A loading table slides forward on two bars, each running in a tubular guide. The guides' front ends are held by the machine's front wall. This part holds their rear ends, under the deck.

Datum: axis of the left bar, at the rear face of the guides.
- Bars 16 mm in diameter, 320 mm apart, passing through the part
- Deck's underside 14.5 mm above the axes; side walls 114.5 mm left of the left bar and 58.5 mm right of the right one
- Each guide ends in a flange reaching 19 mm below its axis, with M5 threads 24 mm to each side; large washers, 15 mm in diameter, go under the screws' heads
- Guides must shift 1 mm any way to line up with their bars
- A hatch in the deck begins 33 mm behind the datum
- Load at one guide: 300 N down or 150 N up
- 24 mm washers on the bars' ends stop the table against this part, with a 150 N pull
- 300 a year

Both guides hang from one angle, so their rear ends share a single straight face. It is laser cut from 2 mm DC01, folded once and 493 mm long, which fills the space between the side walls. It is welded to both and spot welded to the deck, so a guide's load goes up into the deck close to its screws.

The flange under the deck is 18 mm deep and ends 15 mm before the hatch. The web goes 25 mm below the bars' axes, 6 mm past the guides' flanges.

Each bar passes through a 20 mm wide notch, open at the top, with 2 mm clear on each side. The notch is narrower than the 24 mm washer, so its rim stops the table.

The four screw holes are 7 mm for M5. That gives the 1 mm of shift each way, and the guides are tightened with the bars in place. Lining them up this way costs less than holding a welded sheet body to close limits.

CAD program (FreeCAD, mm):

```python
"""Guide hanger. It spans the electrical bay in front of the hatch, spot welded under the deck, and holds the rear ends of both guides."""

import math
import FreeCAD as App
import Part
from FreeCAD import Vector

X, Y = Vector(1, 0, 0), Vector(0, 1, 0)
SIDES = (-1, 1)
LENGTH = 1100
BODY_T = 1.5
DECK = 850
UNDER_DECK = DECK - BODY_T
BULKHEAD_X = 604
TABLE_T = 2
TABLE_BAR_X = (720, 1040)
TABLE_BAR_Z = 834
TABLE_BUSH_D = 20
GUIDE_HANGER_DROP, GUIDE_HANGER_FLANGE = 25, 18
GUIDE_SCREW_HOLE = 7
GUIDE_SCREWS = [(s * 24, 0) for s in SIDES]


def folded(x, t, flange, top, drop):
    """The section of the sheet at x: a flange along the top and a web down to -drop. The bend has an inner radius of t."""
    inner, outer = t, 2 * t
    y, z = outer, top - outer  # centre of the bend
    c = math.sqrt(0.5)
    edges = [
        Part.LineSegment(Vector(x, flange, top), Vector(x, y, top)),
        Part.Arc(Vector(x, y, top), Vector(x, y - outer * c, z + outer * c), Vector(x, 0, z)),
        Part.LineSegment(Vector(x, 0, z), Vector(x, 0, -drop)),
        Part.LineSegment(Vector(x, 0, -drop), Vector(x, t, -drop)),
        Part.LineSegment(Vector(x, t, -drop), Vector(x, t, z)),
        Part.Arc(Vector(x, t, z), Vector(x, y - inner * c, z + inner * c), Vector(x, y, top - t)),
        Part.LineSegment(Vector(x, y, top - t), Vector(x, flange, top - t)),
        Part.LineSegment(Vector(x, flange, top - t), Vector(x, flange, top)),
    ]
    return Part.Face(Part.Wire([e.toShape() for e in edges]))


def slot(x, top, width):
    """A slot with a round lower end centred at (x, 0, 0), open at the top."""
    r = width / 2
    a, b = Vector(x - r, 0, 0), Vector(x + r, 0, 0)
    c, d = Vector(x + r, 0, top + r), Vector(x - r, 0, top + r)
    edges = [
        Part.Arc(a, Vector(x, 0, -r), b),
        Part.LineSegment(b, c),
        Part.LineSegment(c, d),
        Part.LineSegment(d, a),
    ]
    return Part.Face(Part.Wire([e.toShape() for e in edges]))


top, t = UNDER_DECK - TABLE_BAR_Z, TABLE_T

# The piece's own origin lies at the first table bar
start = BULKHEAD_X + BODY_T - TABLE_BAR_X[0]
end = LENGTH - BODY_T - TABLE_BAR_X[0]
hanger = folded(start, t, GUIDE_HANGER_FLANGE, top, GUIDE_HANGER_DROP).extrude(X * (end - start))

cuts = []
for bar_x in TABLE_BAR_X:
    x = bar_x - TABLE_BAR_X[0]
    cuts.append(slot(x, top, TABLE_BUSH_D).extrude(Y * GUIDE_HANGER_FLANGE))
    for u, v in GUIDE_SCREWS:
        cuts.append(Part.makeCylinder(GUIDE_SCREW_HOLE / 2, t, Vector(x + u, 0, v), Y))

result = hanger.cut(cuts).removeSplitter()
Part.show(result)
```
